Three helium vessels in a compressor unit have a pressed head welded to each end of a tube. Behind every one of these seams goes a ring that centres the head and keeps weld spatter out of the vessel.

- Tube and heads are mild steel with a 130 mm bore and a 5 mm wall. Neither bore is machined.
- From the seam, the head's bore runs straight for 10 mm before it curves inward.
- The ring stays in the vessel for good, in clean helium, and the weld's root may melt into it.
- In one vessel, perforated discs of 129.7 mm rest against the rings' edges on the tube's side. The lower one carries about 1.6 kg.
- Six a unit, so 7,200 a year.

At 7,200 a year I want little waste, so the ring is a strip of S235, 16 × 2 mm, rolled round and left open. It fuses with the weld as the vessel's own steel does. It stays bare, because a coating would burn into the weld and foul the helium.

Its outside is 129.8 mm, so in 130 mm bores head and tube can each sit 0.1 mm off the ring's centre, and 0.2 mm out of line with each other. The bores aren't machined. One that comes out large adds half its excess to that, and one may also come out small. The 2 mm gap lets the ring close by 2/π = 0.6 mm on the diameter and still go in.

Half the width lies on each side of the seam. The 8 mm in the head end 2 mm before its curve begins.

The thickness also makes a ledge. The ring is 125.8 mm inside, so a 129.7 mm disc laps it by almost 2 mm all round, ample for 1.6 kg.

The model, in build123d:

```python
"""Backing ring. Split ring behind each girth weld: it centres the head and keeps spatter out. In one vessel perforated discs bear on it."""

from types import SimpleNamespace as Sizes
from build123d import *

CUT = Mode.SUBTRACT
HEAD = Sizes(d=140, t=5, crown=130, knuckle=27, straight=10)
BACKING = Sizes(t=2, wide=16, gap=2, play=0.2)


def block(x0, x1, y0, y1, z0, z1, mode=Mode.ADD):
    with Locations(((x0 + x1) / 2, (y0 + y1) / 2, (z0 + z1) / 2)):
        Box(abs(x1 - x0), abs(y1 - y0), abs(z1 - z0), mode=mode)


def rod(d, z0, z1, at=((0, 0),), mode=Mode.ADD):
    """Round steps along z."""
    with Locations(*[(x, y, (z0 + z1) / 2) for x, y, *_ in at]):
        Cylinder(d / 2, abs(z1 - z0), mode=mode)


def bore(d, z0, z1, at=((0, 0),)):
    rod(d, z0, z1, at, CUT)


VESSEL_BORE = HEAD.d - 2 * HEAD.t

d = VESSEL_BORE - BACKING.play
with BuildPart() as part:
    rod(d, -BACKING.wide / 2, BACKING.wide / 2)
    bore(d - 2 * BACKING.t, -BACKING.wide, BACKING.wide)
    block(0, d, -BACKING.gap / 2, BACKING.gap / 2, -BACKING.wide, BACKING.wide, CUT)

result = part.part
```
